- Carries a servo beside an electric cylinder and holds its shaft parallel to the ball screw, for a belt drive behind the plate.
- Datum: screw axis and the plate's front face.
- Bearing block in front: pilot 35.95 mm, 5 mm long. Four M6 socket screws on a 38 mm square, from behind, heads 10 x 6 mm.
- Servo in front, axis 75 mm up, sliding 2.5 mm each way: spigot 50 h7, M5 screws on a 70 mm circle.
- Two steel nut bars, 5 mm thick, slide with it. They lie 19 to 32.5 mm either side of its axis, 58.5 mm long, waisted to 26.5 mm.
- Belt: front edge at 12.5 mm.
- Cover behind: 70 x 150 mm, foot 32 mm below the axis. M5 screws at (±15, 107), (±25, 38), (±25, -7); 3 mm dowels at (±29, 15).
- Thrust up to 1,357 N passes through when the cover is the mount.
- 1,000 a year.

Belt tracking depends on the block and the servo seating on one flat face, the plate's front, which keeps their shafts parallel. The pilot bore and the servo's opening fit too loosely for that, and only place them on it. The plate is milled from 6061-T6, with every hole that locates cut from the rear in one set-up.

It is 9 mm thick. The M6 heads sink 6 mm, flush with the rear face, and clamp 3 mm of metal. That leaves the belt 3.5 mm of clearance.

The servo's opening is a slot 50.1 mm wide with 5 mm between its centres, so the spigot slides without shaking sideways. The M5 slots are 5.5 x 12.5 mm. Behind them, pockets 5.2 mm deep hold the nut bars below the surface and stop them turning, with 3.8 mm of plate left to clamp. The pockets follow the opening's curve and keep 1.25 mm of wall beside it.

The cover's threads go right through, and its screws engage 7 mm of them. The dowel holes are blind, 6 mm deep.

The model, in CadQuery:

```python
"""Motor plate."""

import math
import cadquery as cq

EDGE = 0.4  # broken edges
FINE_EDGE = 0.3
M5 = (5, 0.8)
M5_CLEAR, M6_CLEAR = 5.5, 6.6
BOLT_SQUARE = 38  # ISO 15552 size 40
PILOT_D = 36
HOUSING_W, HOUSING_H, HOUSING_R = 70, 150, 5
AXIS_Z = 32  # the rod's axis above the foot of the housing
HOUSING_MID = HOUSING_H / 2 - AXIS_Z
PLATE_T = 9
CENTRES = 75
MOTOR_PILOT, MOTOR_PCD, MOTOR_TRAVEL = 50, 70, 5  # 60 mm servo face
OPENING_W = MOTOR_PILOT + 0.1  # the servo's h7 spigot slides in it
MOTOR_SQUARE = MOTOR_PCD * math.cos(math.radians(45))
MOTOR_SLOT_L = 12.5
PLATE_CBORE_D, PLATE_CBORE_DEEP = 11, 6
COVER_SCREWS = [(side * x, y) for x, y in ((15, 107), (25, 38), (25, -7)) for side in (-1, 1)]
DOWEL_D = 3
DOWEL_HOLE = 6
DOWEL_TIGHT = 0.02
DOWELS = [(side * 29, 15) for side in (-1, 1)]
BAR_FROM, BAR_TO, BAR_T = 19, 32.5, 5  # edges from the motor's axis; the cover's rim overlaps the outer one
BAR_END = 4.5  # past each hole
BAR_L = MOTOR_SQUARE + 2 * BAR_END
BAR_CORNER_R, BAR_PLAY = 3, 0.2
BAR_WAIST_R = 26.5  # leaves the opening its wall
BAR_TURNS = (0, 180)
BOLTS = [(x * BOLT_SQUARE / 2, y * BOLT_SQUARE / 2) for x, y in ((1, 1), (-1, 1), (-1, -1), (1, -1))]
MOTOR_BOLTS = [(x * MOTOR_SQUARE / 2, CENTRES + y * MOTOR_SQUARE / 2) for x, y in ((1, 1), (-1, 1), (-1, -1), (1, -1))]


def bar_pocket():
    """The pocket that a nut bar slides in, beside the motor's axis."""
    deep = BAR_T + BAR_PLAY
    waist_d = 2 * (BAR_WAIST_R - BAR_PLAY)
    waist = cq.Workplane("XY").slot2D(MOTOR_TRAVEL + waist_d, waist_d, 90).extrude(deep)
    return (
        cq.Workplane("XY")
        .center((BAR_FROM + BAR_TO) / 2, 0)
        .rect(BAR_TO - BAR_FROM + 2 * BAR_PLAY, BAR_L + MOTOR_TRAVEL + 2 * BAR_PLAY)
        .extrude(deep)
        .edges("|Z")
        .fillet(BAR_CORNER_R + BAR_PLAY)
        .cut(waist)
        .edges("|Z")
        .edges(cq.selectors.BoxSelector((BAR_FROM - 1, -BAR_WAIST_R, 0), (BAR_FROM + 1, BAR_WAIST_R, deep)))
        .fillet(BAR_CORNER_R + BAR_PLAY)
    )


def dowel_hole():
    """A blind hole with the point of a 140 degree drill and a 90 degree countersink."""
    r = (DOWEL_D - DOWEL_TIGHT) / 2
    mouth_r = DOWEL_D / 2 + FINE_EDGE
    return (
        cq.Workplane("XZ")
        .polyline(
            [
                (0, 0),
                (mouth_r, 0),
                (r, r - mouth_r),
                (r, -DOWEL_HOLE),
                (0, -DOWEL_HOLE - r * math.tan(math.radians(20))),
            ]
        )
        .close()
        .revolve(360, (0, 0), (0, 1))
    )


plate = (
    cq.Workplane("XY")
    .center(0, HOUSING_MID)
    .rect(HOUSING_W, HOUSING_H)
    .extrude(PLATE_T)
    .edges("|Z")
    .fillet(HOUSING_R)
    .faces(">Z")
    .workplane(origin=(0, 0, 0))
    .circle(PILOT_D / 2)
    .pushPoints([(0, CENTRES)])
    .slot2D(MOTOR_TRAVEL + OPENING_W, OPENING_W, 90)
    .pushPoints(MOTOR_BOLTS)
    .slot2D(MOTOR_SLOT_L, M5_CLEAR, 90)
    .cutThruAll()
    .faces("<Z")
    .edges()
    .chamfer(EDGE)
)

# cover screws, the smallest holes in the underside
plate = (
    plate.faces(">Z")
    .workplane(origin=(0, 0, 0))
    .pushPoints(COVER_SCREWS)
    .hole(M5[0])
    .faces("<Z")
    .edges(cq.selectors.RadiusNthSelector(0))
    .chamfer(FINE_EDGE)
)

plate = (
    plate.faces(">Z")
    .workplane(origin=(0, 0, 0))
    .pushPoints(BOLTS)
    .cboreHole(M6_CLEAR, PLATE_CBORE_D, PLATE_CBORE_DEEP)
)

for turn in BAR_TURNS:
    pocket = bar_pocket().rotate((0, 0, 0), (0, 0, 1), turn)
    plate = plate.cut(pocket.translate((0, CENTRES, PLATE_T - BAR_T - BAR_PLAY)))

for x, y in DOWELS:
    plate = plate.cut(dowel_hole().translate((x, y, PLATE_T)))

result = plate
```
